To tension a robot's belt, a slide on the outside of the hull is moved by a lengthwise screw on the inside. This part links the two.

- The slide offers two M3 countersunk screws, 14 mm long, through 7 mm of metal, 4 mm above and 4 mm below the screw's level.
- The M4 screw runs fore and aft, 10.5 mm inboard of the slide's inner face. It turns in this part, with its head behind and a 3.2 mm nut locked on it in front, and pushes both ways.
- The screw's thread is in the hull, whose rear face is 13.5 mm ahead of the M3 screws. The slide comes 6 mm forward from there.
- Between slide and screw lies the side plate, 5 mm thick, with a notch 16 mm high.
- An aerial's foot begins 16.5 mm inboard of the slide.
- The belt pulls with up to 600 N while the slide is loose. Rain and mud.
- Needed: 40 a year.

A small solid block is enough, milled from 6061-T6 and anodised against the mud.

Its height of 15 mm leaves 0.5 mm above and below in the notch. It reaches 15.5 mm inboard: far enough to leave 2.9 mm of metal beyond the M4 hole, and 1 mm short of the aerial's foot.

Fore and aft it is 7 mm thick. With the slide fully forward its front face is 4 mm from the hull, and the nut with its play needs 3.3.

The belt's 600 N acts 10.5 mm from the slide: 6.3 N·m. The M3 screws resist it over half the thickness, 3.5 mm, so each pulls with 900 N. They reach 7 mm into their threads. The holes stand 4 mm off the middle, so they pass beside the 4.2 mm cross hole, in which the M4 screw turns freely.

The part in FreeCAD (millimetres):

```python
"""Tension lug. It reaches inboard from the slide, through the side plate's notch.

The origin is on the slide's inner face, midway between the M3 screws. X runs fore and aft, Y is the height, and Z points outboard.
"""

import FreeCAD as App
import Part
from FreeCAD import Vector

HULL_X, PLATE_T = 123, 5
PLATE_X = HULL_X + PLATE_T
TENSION_LUG_L = 7
TENSION_LUG_W = 15
TENSION_LUG_H = 15.5
TENSION_LUG_HOLES = (-4, 4)
TENSION_X = 117.5
THREAD_PITCH = {3: 0.5, 4: 0.7, 5: 0.8, 6: 1}
CLEARANCE = {3: 3.4, 4: 4.5, 5: 5.5}
DOWN = Vector(0, 0, -1)


def drilled(body, places, d, depth, direction=DOWN):
    for place in places:
        body = body.cut(Part.makeCylinder(d / 2, depth, place, direction))
    return body


def core_depth(m, depth):
    return depth + 2 * THREAD_PITCH[m]


def tapped(body, places, m, depth):
    """Blind threads, with the core drilled on past them."""
    body = drilled(body, places, m, depth)
    return drilled(body, places, m - THREAD_PITCH[m], core_depth(m, depth))


TENSION_LUG_TAP = 8


def tension_hole():
    return Vector(TENSION_LUG_L / 2, 0, TENSION_X - PLATE_X)


lug = Part.makeBox(
    TENSION_LUG_L, TENSION_LUG_W, TENSION_LUG_H,
    Vector(-TENSION_LUG_L / 2, -TENSION_LUG_W / 2, -TENSION_LUG_H),
)
lug = lug.makeFillet(1, [e for e in lug.Edges if e.BoundBox.ZLength > TENSION_LUG_H / 2])
lug = tapped(lug, [Vector(0, y, 0) for y in TENSION_LUG_HOLES], 3, TENSION_LUG_TAP)
lug = drilled(lug, [tension_hole()], CLEARANCE[4] - 0.3, TENSION_LUG_L, Vector(-1, 0, 0))

result = lug
Part.show(result)
```
